The magnets of a servo rotor sit on two cores, end to end on one shaft, 55 mm long together. Both should be the same part, so we need 12,000 a year.

From the shaft's axis: the seat is 32.03 mm across, and a 6 mm wide key rises to 18.5 mm and serves both cores, with 22 mm of straight flank in each. Each core takes eight magnets, evenly spaced, 27.2 mm long, with a hollow face of 28.53 mm radius. Their neighbouring edges are 1.4 mm thick and stand 1.8 mm apart. The magnets are bonded and need something to set their spacing.

The second row must stand 7.5° round from the first to even out the torque. Each core passes 10 N m at peak, turns at up to 3,000 rpm and carries the magnets' flux. It must press on from either end.

If a gap between two magnets stands half the stagger, 3.75°, off the keyway, a second core turned end for end stands 3.75° off the other way. That gives 7.5° with one part and one key.

The core needs solid magnetic steel with the same section all along, which suits pressing and sintering. The die forms ribs and keyway; the bore is finished afterwards.

Each core is 27.5 mm long, 0.3 mm more than its magnets. The outside is 57 mm, leaving 0.03 mm for adhesive. Eight ribs, 1.6 mm wide and 1 mm high, space the magnets and stay below their edges.

The 32 mm bore presses on by 0.03 mm and is chamfered at both ends. The keyway is 6.1 mm wide and reaches radius 19.1. At 10 N m the key's flank sees 625 N over 22 × 2.5 mm, or 11 MPa.

The part in CadQuery (millimetres):

```python
"""Rotor core."""

import cadquery as cq

LEAD = 0.5  # lead-in chamfer
STACK = 55
CORE_D = 57
CORE_BORE = 32
POLES = 8
STAGGER = 7.5
POLE_RIB_W, POLE_RIB_H = 1.6, 1
CORE_KEYWAY_W = 6.1
CORE_KEYWAY_DEPTH = 3.1
CORE_KEYWAY_R = 0.4

pole_rib = cq.Sketch().rect(2 * POLE_RIB_H, POLE_RIB_W).vertices().fillet(0.3)

pole_ribs = (
    cq.Workplane("XY")
    .polarArray(CORE_D / 2, -STAGGER / 2, 360, POLES)
    .placeSketch(pole_rib)
    .extrude(STACK / 2)
)

core_keyway = (
    cq.Workplane("XY")
    .center(0, CORE_BORE / 2)
    .rect(CORE_KEYWAY_W, 2 * CORE_KEYWAY_DEPTH)
    .extrude(STACK / 2)
    .edges("|Z")
    .fillet(CORE_KEYWAY_R)
)

core = (
    cq.Workplane("XY")
    .circle(CORE_D / 2)
    .extrude(STACK / 2)
    .union(pole_ribs)
    .cut(core_keyway)
    .faces("<Z")
    .workplane(origin=(0, 0, 0))
    .cskHole(CORE_BORE, CORE_BORE + 2 * LEAD, 60)
    .faces(">Z")
    .workplane(origin=(0, 0, STACK / 2))
    .cskHole(CORE_BORE, CORE_BORE + 2 * LEAD, 60)
)

result = core
```
